At the rear end of a mobile robot's welded frame, this part receives a removable lifting mast and sets it square. Datum: the base plate's top, on the centre plane, at its rear edge. The yoke is welded to the plate, flush with that edge, and to two side webs with inner faces 94 mm out on each side. The mast's flat back plate, 188 mm wide, bears 3 mm ahead of the edge. It stands 12 mm above the datum and reaches 112 mm high at its sides. Six M8 screws enter from behind, 84 mm out, at heights 26, 60 and 94. The mast's column, 100 mm wide, hangs in the middle, and on each side a 19 mm bundle of leads passes 64 mm out at height 20. The mast weighs about 630 N laden and tips forward with 200 Nm. 400 a year, indoors.

What passes through fixes the shape: a U around the column and both bundles. The bundles reach 73.5 mm out and down to height 10.5, so the legs can be 20 mm wide and the bar between them 10 mm high.

It is laser-cut from 12 mm S235 and welded in. Welding distorts the frame, so the seats come last: 3 mm is milled off the rear face, from height 12 up. Nothing stands behind the yoke, so the cutter reaches both legs in one set-up. What stays below the cut is a 3 mm ledge on each leg. These carry the mast's weight while the screws go in, but don't keep it upright: it tips forward, which pushes its foot back off them. A hoist must hold it until all six screws are tight.

When the mast tips forward, its plate pivots about its upper edge at height 112 and pulls hardest on the lowest screws: 200,000 x 86 / (2 x (86² + 52² + 18²)) = 825 N each. The 9 mm of steel left behind the seats holds M8 threads for that.

CAD program (CadQuery, mm):

```python
"""Mast yoke. The rear end of the weldment: nothing stands behind it when its seats and their ledges are milled, square to the base. The brief's datum lies at (0, 436, 32) here; +y points to the rear and +z up."""

import cadquery as cq

BASE_Z = 26
BASE_T = 6
FLOOR = BASE_Z + BASE_T
TAIL_Y = 436
MAST_WEB_X = 94
TOWER_TOP = 156
YOKE_T = 12
YOKE_LEG = 20
YOKE_BAR = 10
LEDGE_Z = 44
YOKE_SCREW_Z = (58, 92, 126)
MAST_BACK = 433
SIDES = (-1, 1)

YOKE_Y = TAIL_Y - YOKE_T
YOKE_SCREWS = [(s * (MAST_WEB_X - YOKE_LEG / 2), z) for z in YOKE_SCREW_Z for s in SIDES]

inner = MAST_WEB_X - YOKE_LEG
bar_top = FLOOR + YOKE_BAR
rear = cq.Workplane("XZ", origin=(0, TAIL_Y, 0))

yoke = (
    rear.polyline([
        (MAST_WEB_X, FLOOR), (MAST_WEB_X, TOWER_TOP), (inner, TOWER_TOP), (inner, bar_top),
        (-inner, bar_top), (-inner, TOWER_TOP), (-MAST_WEB_X, TOWER_TOP), (-MAST_WEB_X, FLOOR),
    ])
    .close()
    .extrude(YOKE_T)
    .edges("|Y")
    .edges(cq.selectors.BoxSelector((-inner - 1, YOKE_Y, TOWER_TOP - 1), (inner + 1, TAIL_Y, TOWER_TOP + 1)))
    .fillet(6)
    .edges("|Y")
    .edges(cq.selectors.BoxSelector((-inner - 1, YOKE_Y, bar_top - 1), (inner + 1, TAIL_Y, bar_top + 1)))
    .fillet(2)
)

seats = (
    cq.Workplane("XY", origin=(0, MAST_BACK, LEDGE_Z))
    .box(2 * MAST_WEB_X, TAIL_Y - MAST_BACK, TOWER_TOP - LEDGE_Z, centered=(True, False, False))
)
screw_holes = rear.pushPoints(YOKE_SCREWS).circle(8 / 2).extrude(YOKE_T)

result = yoke.cut(seats).cut(screw_holes)
```
